The rod joins an oval piston to a hook and a locating pin. Datum: the shoulder where it bears on the piston; ahead is towards the hook.
- Piston: a seat 9 mm wide and 9.5 deep behind the datum, and a pocket 10 mm wide and 2.5 deep ahead of it, to stop the rod turning. An M4 screw comes from behind and ends 1.5 mm short of the datum. No air may leak along it; a 7 × 1 mm O-ring is available.
- Bush, seal and wiper for a 12 mm rod lie 15.5 to 57 mm ahead when clamped with no panel. The rod then moves 12 mm forward. A panel, up to 3 mm thick, holds the clamped rod that much further forward.
- A 4 mm cross dowel, 76.5 mm ahead, carries a hook 4 mm thick, whose tail reaches 5.5 mm behind the dowel's axis. Round it sits the pin's sleeve, with a 9.1 mm bore, 17.5 deep from its rear end, which is 65.5 mm ahead.
- Pull 553 N, with 101 N sideways at the dowel.
- Greased; two million cycles. 1,200 a year.

I turn the rod's ends from bright C45 bar and leave the running length to grinding and hard chrome, because seal and wiper rub there for two million cycles. It is ground to 11.94 mm and chromed to 11.96.

At the front it steps down to 9 mm to enter the pin's sleeve. A 4.2 mm slot makes a fork for the hook. Beside the dowel's hole, the two cheeks leave about 9 mm², so 553 N gives 61 MPa. Sideways, 101 N with a lever of at most 64 mm bends the 12 mm section with under 40 MPa.

A taper 2 mm long and 0.7 deep behind the fork opens the seal's lip as the rod goes in. At the rear a 9 mm pilot centres the rod in the piston and carries the O-ring's groove. Flats 9.9 mm across drop into the piston's pocket and keep the hook upright. The M4 thread is 8.5 mm deep.

CAD program (build123d, mm):

```python
"""Piston rod, with its origin in the shoulder that bears on the piston; ahead is -x."""

import math
from typing import NamedTuple
from build123d import *

class Size(NamedTuple):
    """A hole: how it is finished (drill, ream or tap; flat or bore with a flat floor), and the chamfer at its mouth."""
    how: str
    d: float
    depth: float
    chamfer: float = 0.0
    pitch: float = 0.0
    onward: float = 0.0

    @property
    def core(self):
        """Diameter and depth of what is drilled before the tap or the reamer; it may go onward as an air way."""
        if self.how == "tap":
            return round(self.d - self.pitch, 1), max(self.depth + 1.5 * self.pitch + 0.1, self.onward)
        if self.how == "ream":
            return round(self.d - 0.2, 1), max(self.depth + 0.6, self.onward)
        return self.d, self.depth


def point_length(d):
    return d / 2 / math.tan(math.radians(DRILL_POINT / 2))


NEAR = (0, -1, 0)
REAR = (1, 0, 0)
DRILL_POINT = 140
END_L = 49.5
BARREL_L = 44.5
BARREL_X = -END_L
EDGE = 0.4
RUN = 0.04  # play of pilots and ground shafts, on the diameter
SEAL_LEAD = (2, 0.7)  # the rods' lead-in for their seals, long and deep
STROKE = 12
ROD_D = 12
CHROME = 0.01  # on the piston rod's running length, which is ground under size by it
ROD_R = (ROD_D - RUN) / 2 - CHROME
SPIGOT_L = 5
OVERTRAVEL = 1  # the piston is still this far off the cylinder's rear end when clamped with no panel
BUMPER_D = 10
BUMPER_L = 3
BUMPER_POCKET = Size("flat", BUMPER_D + 0.2, 2, 0.3)
BUMPER_PROUD = BUMPER_L - BUMPER_POCKET.depth
DOWEL_D = 4
PIVOT_X = -150
SLEEVE_X = (-8.5, 11)
CLEVIS_D = 9
PISTON_X = BARREL_X - SPIGOT_L - OVERTRAVEL
PISTON_L = BARREL_L - 2 * SPIGOT_L - OVERTRAVEL - BUMPER_PROUD - STROKE
KEY_W = 10
KEY_DEPTH = 2.5
ROD_SEAT = Size("bore", 9, 9.5, 0.4)
ROD_X = PISTON_X - PISTON_L + KEY_DEPTH
ROD_PIVOT = PIVOT_X - ROD_X
ROD_L = 6 - ROD_PIVOT
ROD_PILOT_L, FLATS_L, FLATS_R, KEY_PLAY = 9, 3, 2, 0.1
CLEVIS_W, CLEVIS_ROOT, CLEVIS_LEAD, CLEVIS_SHOULDER = 4.2, 6, 0.5, ROD_PIVOT + SLEEVE_X[1] + 0.1
ROD_EYE_D, FLATS_W = DOWEL_D + 0.03, KEY_W - KEY_PLAY
ROD_GLAND_X = 5
ROD_GLAND_W = 1.5
ROD_GLAND_D = 7.4
ROD_THREAD = Size("tap", 4, 8.5, 0.3, 0.7)


def on(way, *points):
    """Places at these points, on a face that looks this way."""
    return Locations(*(Plane(origin=p, z_dir=way).location for p in points))


class Drilled(BasePartObject):
    """Takes a hole of this size out of the part, along -Z of each place."""

    def __init__(self, size):
        r, (core_d, core_depth) = size.d / 2, size.core
        tip = 0 if size.how in ("flat", "bore") else point_length(core_d)
        corners = [(0, 0), (r + size.chamfer, 0), (r, size.chamfer), (r, size.depth), (core_d / 2, size.depth), (core_d / 2, core_depth), (0, core_depth + tip)]
        section = Face(Wire.make_polygon([(x, 0, -z) for x, z in dict.fromkeys(corners)]))
        super().__init__(Solid.revolve(section, 360, Axis.Z), mode=Mode.SUBTRACT)


def clevis_outline():
    """Corners (x, r) of the piston rod's front end, from the tip back."""
    r, clevis = ROD_R, CLEVIS_D / 2
    return [(-ROD_L, clevis - CLEVIS_LEAD), (CLEVIS_LEAD - ROD_L, clevis), (CLEVIS_SHOULDER, clevis), (CLEVIS_SHOULDER, r - SEAL_LEAD[1]), (CLEVIS_SHOULDER + SEAL_LEAD[0], r)]


r, pilot = ROD_R, (ROD_SEAT.d - RUN) / 2
with BuildPart() as rod:
    with BuildSketch():
        Polygon((-ROD_L, 0), (ROD_PILOT_L, 0), (ROD_PILOT_L, pilot - EDGE), (ROD_PILOT_L - EDGE, pilot), (0, pilot), (0, r), *clevis_outline()[::-1], align=None)
        with Locations((ROD_GLAND_X, ROD_GLAND_D / 2)):
            Rectangle(ROD_GLAND_W, r, align=(Align.CENTER, Align.MIN), mode=Mode.SUBTRACT)
    revolve(axis=Axis.X)
    with on(REAR, (ROD_PILOT_L, 0, 0)):
        Drilled(ROD_THREAD)
    with BuildSketch():
        for side in (1, -1):
            with Locations((0, side * (FLATS_W / 2 + FLATS_R))):
                SlotCenterToCenter(2 * FLATS_L, 2 * FLATS_R)
        SlotCenterPoint((-ROD_L, 0), (ROD_PIVOT + CLEVIS_ROOT, 0), CLEVIS_W)
        with Locations((-ROD_L, 0)):
            RegularPolygon(CLEVIS_W / 2 + EDGE, 4)
    extrude(amount=ROD_D, both=True, mode=Mode.SUBTRACT)
    with on(NEAR, (ROD_PIVOT, -ROD_D / 2, 0)):
        Hole(ROD_EYE_D / 2)

result = rod.part
```
